In a gas regulator's body, a plastic valve seat (10.58 mm across, 2 mm thick, 2.4 mm hole) lies on a ledge and must be shut in there, squeezed 2%, against 15 MPa from an 8 mm pocket below, which lifts it with up to 1.3 kN; the gas has to pass on upwards. Measured up from the ledge, the body offers an M14 x 1 thread from 1.5 to 10.5 mm, a 15 mm bore for a 12.5 x 1.5 mm O-ring from there to 15 mm, and then a floor with 3.5 mm outlet holes centred 11 mm from the axis. A 1.2 mm valve pin reaches up to 5.5 mm, a 4 mm push rod comes down to 4.5 mm and a 15 mm piston foot to 19.2 mm; the gas may be oxygen, and 5,000 parts are needed a year.

The squeeze should not depend on how hard the fitter pulls, so the part screws down until its nose lands on the ledge. A 10.5 mm counterbore, 1.96 mm deep, then sets the seat's 2% by itself and holds its rim by a light press. The hexagon's underside stays 0.3 mm off the body's floor, so that the nose lands first.

It is turned from 16 mm hexagon bar in brass C360, which suits oxygen. The corners reach 9.24 mm from the axis and just clear the outlet holes. Gas that creeps past the seat's rim is stopped only by the O-ring, so the 15 MPa can act on the whole 15 mm bore and lift the part with 2.65 kN, twice the load on the seat alone. About 6 mm of thread carries that at roughly 21 MPa of shear, which is little for brass.

A groove with a 12.5 mm root squeezes the O-ring 17% and shuts the way along the thread. The 3 mm hole leaves 5.9 mm² round the pin and the 5.5 mm bore 11 mm² round the rod, both more than the seat's 3.4 mm². At 18.3 mm long it stays 0.9 mm under the piston's foot.

The model, in CadQuery:

```python
"""Seat retainer. Its nose lands on the body's ledge and shuts the seat in; the depth of one counterbore sets the seat's squeeze."""

from math import radians, tan
import cadquery as cq

POINT = 1 / tan(radians(59))  # height of a drill's point to its radius
RECESS_Z = 2
DUCT_D = 3
SEAT_Z = -13
SEAT_D = 10.5
SEAT_T = 2
SEAT_SQUEEZE = 0.04
RETAINER_D = 14
RETAINER_NECK = 12.5
RETAINER_BORE = 5.5
RETAINER_AF = 16
RETAINER_HEAD = 3
GLAND_D = 15
GLAND_Z = RECESS_Z - 4.5
RETAINER_NOSE, RETAINER_GROOVE = 3.5, (GLAND_Z - SEAT_Z, GLAND_Z - SEAT_Z + 2.1)
RETAINER_L, RETAINER_FLOOR = RECESS_Z + 0.3 - SEAT_Z + RETAINER_HEAD, SEAT_T + 2


def section(*corners):
    """Half section about z. A corner is (diameter, z)."""
    return cq.Workplane("XZ").polyline([(d / 2, z) for d, z in corners]).close()


(low, high), root, land, over = RETAINER_GROOVE, RETAINER_NECK, GLAND_D - 0.1, RETAINER_AF + 3
floor, head = SEAT_T - SEAT_SQUEEZE, RETAINER_L - RETAINER_HEAD
turned = section(
    (DUCT_D, floor), (SEAT_D, floor), (SEAT_D, 0), (root, 0), (root, RETAINER_NOSE), (RETAINER_D, RETAINER_NOSE + 0.75),
    (RETAINER_D, low), (root, low), (root, high), (land, high), (land, head), (over, head),
    (over, RETAINER_L - 1), (RETAINER_AF - 0.5, RETAINER_L), (RETAINER_BORE, RETAINER_L),
    (RETAINER_BORE, RETAINER_FLOOR), (DUCT_D, RETAINER_FLOOR - (RETAINER_BORE - DUCT_D) / 2 * POINT),
).revolve(360, (0, 0, 0), (0, 1, 0))

retainer = (
    cq.Workplane("XY")
    .polygon(6, RETAINER_AF, circumscribed=True)
    .extrude(RETAINER_L)
    .rotate((0, 0, 0), (0, 0, 1), 30)
    .intersect(turned)
)

result = retainer
```
